Under each leg of a rescue buoy, a metal plate that carries the drive closes a large opening in the hollow plastic hull. It is always under water in use. Design the seal between plate and hull; two per buoy, 2,000 a year.

Sizes in mm, X from the plate's middle line, Y forward from the buoy's tail:
- The hull's opening is 114 × 118 with 12 corners, centred on (0, 88).
- The plate is 152 × 156 with 26 corners, on the same centre.
- M5 screws stand at X = ±69.5 with Y = 46, 88 and 130, and at X = ±16 and ±48 with Y = 18 and 159.
- At each screw a nut head, 9 across and 1.5 high, stands out of the hull and stops the plate.

The hull's wall is 3.5 thick and flexible, and the drive shakes the joint.

The hull's wall is the weak partner: a stiff seal would push it away between the screws, which are up to 42 mm apart. Soft closed-cell EPDM sponge avoids that. It is 2.4 mm thick and is squeezed to 1.5 mm, where the plate meets the nut heads. Vibration then passes through metal on metal, and the sponge keeps its squeeze.

The window equals the hull's opening. Outside, the gasket stands 1.5 mm beyond the plate all round, at 155 × 159 mm. That leaves at least 3.7 mm of sponge outside every screw hole, and its edge can be seen from below once the plate is on.

The fourteen holes are 8.6 mm for heads of 9 mm. They grip, so the gasket hangs on the upturned or overhead hull by itself while the drive is lifted in.

The model, in CadQuery:

```python
"""Plate gasket."""

import cadquery as cq

SIDES = (-1, 1)  # port, starboard
GASKET = 2.4
GASKET_GRIP = 0.96  # a gasket's hole, as a share of the stop that stands in it
PLATE_SIZE = (152, 156)
PLATE_AT = (0, 88)
PLATE_ROUND = 26
LEG_OPENING = (114, 118)
OPENING_ROUND = 12
SIDE_SCREWS = [(s * 69.5, y) for s in SIDES for y in (46, 88, 130)]
END_SCREW_PITCH = 32  # so close that the gasket cannot lift the hull's wall between them
REAR_SCREWS, FRONT_SCREWS = ([((k - 1.5) * END_SCREW_PITCH, y) for k in range(4)] for y in (18, 159))
PLATE_SCREWS = SIDE_SCREWS + REAR_SCREWS + FRONT_SCREWS
RIVET_NUTS = {3: (5, 6.5, 14), 4: (6, 8, 15), 5: (7, 9, 18)}


def rounded_plate(size, r, thickness, grow=0.0, at=(0, 0)):
    return (
        cq.Workplane("XY", origin=(at[0], at[1], 0))
        .rect(size[0] + 2 * grow, size[1] + 2 * grow)
        .extrude(thickness)
        .edges("|Z")
        .fillet(r + grow)
    )


screw_holes = (
    cq.Workplane("XY")
    .pushPoints(PLATE_SCREWS)
    .circle(GASKET_GRIP * RIVET_NUTS[5][1] / 2)
    .extrude(GASKET)
)

result = (
    rounded_plate(PLATE_SIZE, PLATE_ROUND, GASKET, 1.5, PLATE_AT)
    .cut(rounded_plate(LEG_OPENING, OPENING_ROUND, GASKET, at=PLATE_AT))
    .cut(screw_holes)
)
```
